To grip band, a strapping machine presses a free roller, 32 mm in diameter and 14 mm wide, onto a driven one with up to 870 N. This lever carries the free roller on a 10 mm pin, 26 mm from the lever's pivot and level with it. The pivot is a fixed bush, 14 mm in diameter and 45 mm long, that starts at a plate 15 mm behind the roller's mid-plane. A 4 mm thick steel arm lies on the lever's front face and turns it through M5 screws 14 and 53 mm from the pivot. A 9 mm lifting spring stands 53 mm from the pivot on a cover 13.7 mm below the pivot's level, and is 17 mm long when fitted. The lever swings 1.5°, a few times a minute; 1,500 are made a year.

The lever is a block of 6061-T6, 71 × 40 × 20 mm, sawn from flat bar and milled. It is 40 mm wide because the 45 mm bush also passes through the 4 mm arm, which leaves 1 mm of float.

A 35 × 15 mm window takes the roller, with 0.5 mm at each side, so the pin is held at both ends. Its corners have a radius of 2.5 mm, which clears even a square-edged roller by 0.26 mm. At a radius of 3.5 mm such a roller would run 0.1 mm into them, and one with the usual 0.6 mm rounding would clear them by only 0.1 mm. The pin's hole is reamed to 9.98 mm for a press fit, and the bush's to 14.1 mm to turn freely.

The arm's couple on its screws is 870 × 26 / 39 = 580 N. At the roller pin that bends the lever with 580 × 27 = 15.7 Nm. The front wall alone, with the pin hole taken out, bears it at 15 MPa.

The spring sits in a 9.5 mm pocket, 13.3 mm deep, which gives its 17 mm between pocket and cover. The M5 threads are 13 mm deep.

The part in CadQuery (millimetres):

```python
"""Pinch lever.

x runs along the strap, with the pivot at x = 74; y = 0 is the roller's mid-plane, with the front toward -y; z = 0 is the pivot's level.
"""

import cadquery as cq

STRAP_T = 0.6
UNDERSIZE = 0.02  # of a dowel's reamed hole
TRACK_H = 2
COVER_T = 2
NIP, DRIVE_D, PINCH_D, ROLL_W, NIP_OPEN = 100, 56, 32, 14, 1  # at rest the rollers stand open
DRIVE_AT = (NIP, -(DRIVE_D + STRAP_T) / 2)
PINCH_AT = (NIP, DRIVE_AT[1] + (DRIVE_D + PINCH_D) / 2 + NIP_OPEN)
LEVER_PIVOT, LEVER_SPRING, LEVER_END, LEVER_SCREWS, LEVER_H, LEVER_Y = 74, 127, 135, (88, 127), 20, (-25.3, 14.7)
BUSH_D = 14
LIFTER_D = 9
LIFTER_L = 17
PITCH = {2: 0.4, 3: 0.5, 4: 0.7, 5: 0.8, 6: 1, 8: 1.25, 12: 1.75, 16: 2}


def tap(body, d, points, depth):
    """Blind threads, with the tap drill three pitches deeper."""
    body = body.pushPoints(points).hole(d, depth)
    return body.pushPoints(points).hole(d - PITCH[d], depth + 3 * PITCH[d])


LIFTER_SEAT = TRACK_H / 2 + COVER_T + LIFTER_L - PINCH_AT[1]

width = LEVER_Y[1] - LEVER_Y[0]
bottom = cq.Workplane("XY", origin=(0, 0, -LEVER_H / 2))
front = cq.Workplane("XZ", origin=(0, LEVER_Y[0], 0))

roller_slot = (
    cq.Workplane("XY")
    .center(NIP, 0)
    .rect(PINCH_D + 3, ROLL_W + 1)
    .extrude(LEVER_H, both=True)
    .edges("|Z")
    .fillet(2.5)  # clears even a square-edged roller
)

lever = (
    cq.Workplane("XY", origin=(LEVER_PIVOT - 10, LEVER_Y[0], -LEVER_H / 2))
    .box(LEVER_END - LEVER_PIVOT + 10, width, LEVER_H, centered=False)
    .cut(roller_slot)
    .copyWorkplane(bottom)
    .moveTo(LEVER_SPRING, 0)
    .circle((LIFTER_D + 0.5) / 2)
    .cutBlind(LEVER_H / 2 + LIFTER_SEAT)
    .copyWorkplane(front)
    .pushPoints([(LEVER_PIVOT, 0)])
    .hole(BUSH_D + 0.1, width)
    .pushPoints([(NIP, 0)])
    .hole(10 - UNDERSIZE, width)
)

result = tap(lever, 5, [(x, 0) for x in LEVER_SCREWS], 13)
```
